- The conductor of a small three-phase induction motor's rotor: it carries the induced current through the steel core and joins it at both ends.
- Duty: 1.2 Nm at about 3,450 rpm on 60 Hz, two poles, two shifts without a break. Losses must stay low, as the whole motor may draw only 600 W.
- Core: stacked steel sheets, 60 mm long, 57.4 mm outside, 20 mm bore. Its slots will be punched to suit this part.
- Stator: 24 slots; its end windings begin at 30.5 mm radius.
- Shaft beyond the core: 22 mm at the pump end, 16 mm at the fan end.
- Fixed parts stand 23 mm from each end of the core.
- The finished rotor has to be balanced.
- One per motor, 20,000 a year.

Casting the cage straight through the core's slots makes bars, end rings and every joint between them in one pour. The core stands in the die as an insert. A356 casts well but conducts only about 39% as well as copper, so the section has to make up for it.

There are 18 bars of about 36 mm² each, equal to 14 mm² of copper. They are pear-shaped, wider outside, which keeps the steel teeth between them an even 3.8 mm. The end rings are 14 mm high, from 14 to 28 mm radius, about 186 mm² in section. At 3,450 rpm the slip loss is 1.2 Nm × (377 − 361) rad/s = 19 W.

The bars twist by 15° over the core, one stator slot pitch, so that no bar meets a whole slot opening at once and the torque stays smooth.

Each ring carries six pips, 4 mm high, to be cut back for balancing. With them the cage reaches 18 mm beyond the core, which leaves 5 mm free. The rings taper by 3° to leave the die.

CAD program (build123d, mm):

```python
"""Rotor cage."""

import math
from build123d import *

DIE_DRAFT = 1
CORE_L = 60
BARS, BAR_HEAD, BAR_FOOT, SKEW = 18, (25.4, 2.5), (20, 1.55), 15  # centre from the axis and radius of a bar's two round ends
END_RING, END_RING_H, PIPS, PIP_D, PIP_H = (14, 28), 14, 6, 4, 4
UP = (Align.CENTER, Align.CENTER, Align.MIN)


def tan(degrees):
    return math.tan(math.radians(degrees))


def polar(radius, degrees):
    return radius * math.cos(math.radians(degrees)), radius * math.sin(math.radians(degrees))


def turned(*profile):
    """A solid of revolution through (r, z) corners."""
    with BuildPart() as part:
        with BuildSketch(Plane.XZ):
            Polygon(*profile, align=None)
        revolve(axis=Axis.Z)
    return part.part


def rotor_bars():
    """Pear-shaped, so that the teeth between them are parallel."""
    (head, big), (foot, small) = BAR_HEAD, BAR_FOOT
    flank = 90 + math.degrees(math.asin((big - small) / (head - foot)))
    (x0, y0, _), (x1, y1, _) = Vector(foot, 0) + Vector(polar(small, flank)), Vector(head, 0) + Vector(polar(big, flank))
    with BuildSketch() as slot:
        with BuildLine():
            ThreePointArc((x0, -y0), (foot - small, 0), (x0, y0))
            Line((x0, y0), (x1, y1))
            ThreePointArc((x1, y1), (head + big, 0), (x1, -y1))
            Line((x1, -y1), (x0, -y0))
        make_face()
    bar = Solid.extrude_linear_with_rotation(slot.face(), (0, 0, 0), (0, 0, CORE_L), SKEW)
    return [bar.rotate(Axis.Z, 360 * k / BARS) for k in range(BARS)]


def end_rings():
    (inner, outer), lean = END_RING, END_RING_H * tan(3 * DIE_DRAFT)
    with BuildPart() as ring:
        add(turned((inner, 0), (outer, 0), (outer - lean, END_RING_H), (inner + lean, END_RING_H)))
        with Locations((0, 0, END_RING_H)):
            with PolarLocations((inner + outer) / 2, PIPS):  # pips, which are cut back to balance the rotor
                Cone(PIP_D / 2, PIP_D / 2 - 0.3, PIP_H, align=UP)
    with BuildPart() as gated:
        add(ring.part)
        with Locations((outer, 0, 0)):  # the land from which the gate is trimmed
            Box(2, 10, 5, align=(Align.MAX, Align.CENTER, Align.MIN))
    return [Rot(X=180) * gated.part, Pos(Z=CORE_L) * ring.part]


with BuildPart() as cage:
    add(rotor_bars())
    add(end_rings())

result = cage.part
```
